Two blades swing freely under a mower's rotor arm, each on a bush that holds it to the arm. Heights are measured down from the arm's underside.
- The arm is 8 mm thick, with a reamed 16 mm hole.
- The blade is 6 mm thick with a 24 mm hole. It needs 0.4 mm of play above and below.
- An M12 countersunk screw enters from below, with a 24 mm washer and its nut on top of the arm. Its head must not stand out into the grass.
- At 2,450 rpm the blade pulls outward with 7.6 kN, and stumps add shocks.
- Sand gets into the pivot, and the blade must not wear through the bush.
- 600 a year.

A screw alone would take 7.6 kN across its thread. I give the bush a 15.92 mm spigot that enters the arm and carries the pull in shear: 7,600 / 76 mm² = 100 MPa. The spigot is 7.5 mm long, just short of the arm's thickness, so the screw clamps the shoulder and does not bottom on the spigot.

The blade turns on a 23.7 mm neck, 6.8 mm long, which leaves the 0.8 mm of total play. A 38 mm flange, 6 mm thick, holds it up. The countersink runs through this flange into the neck, and the screw head ends flush.

Shocks and sand ask for a tough, hard surface. The bush is turned from 42CrMo4, hardened in oil to 45 HRC and blackened.

CAD program (FreeCAD, mm):

```python
"""Blade bush. Its spigot takes the blade's pull into the arm; the screw only clamps.

z runs up from the flange's lower face; the arm's underside is at z = 12.8.
"""

import FreeCAD as App
import Part
from FreeCAD import Vector

BLADE_T = 6
BLADE_BUSH = (24, 38, 6)
BUSH_SPIGOT = (16, 7.5)
BLADE_PLAY = 0.4  # above and below

BUSH_HEIGHT = BLADE_BUSH[2] + BLADE_T + 2 * BLADE_PLAY


def blade_bush_profile():
    """Corners (radius, z) from the spigot's end to the flange's rim."""
    (neck, flange, thick), spigot, top = BLADE_BUSH, BUSH_SPIGOT[0] / 2 - 0.04, BUSH_HEIGHT + BUSH_SPIGOT[1]
    return [(spigot - 0.5, top), (spigot, top - 0.5), (spigot, BUSH_HEIGHT), (neck / 2 - 0.15, BUSH_HEIGHT), (neck / 2 - 0.15, thick), (flange / 2, thick)]


profile, rim = blade_bush_profile(), BLADE_BUSH[1] / 2
corners = [*profile, (rim, 1), (rim - 1, 0), (13.5, 0), (6.25, 7.25), (6.25, profile[0][1])]
points = [Vector(r, 0, z) for r, z in corners]
section = Part.Face(Part.makePolygon([*points, points[0]]))
bush = Part.makeSolid(section.revolve(Vector(0, 0, 0), Vector(0, 0, 1), 360))

result = bush
Part.show(result)
```
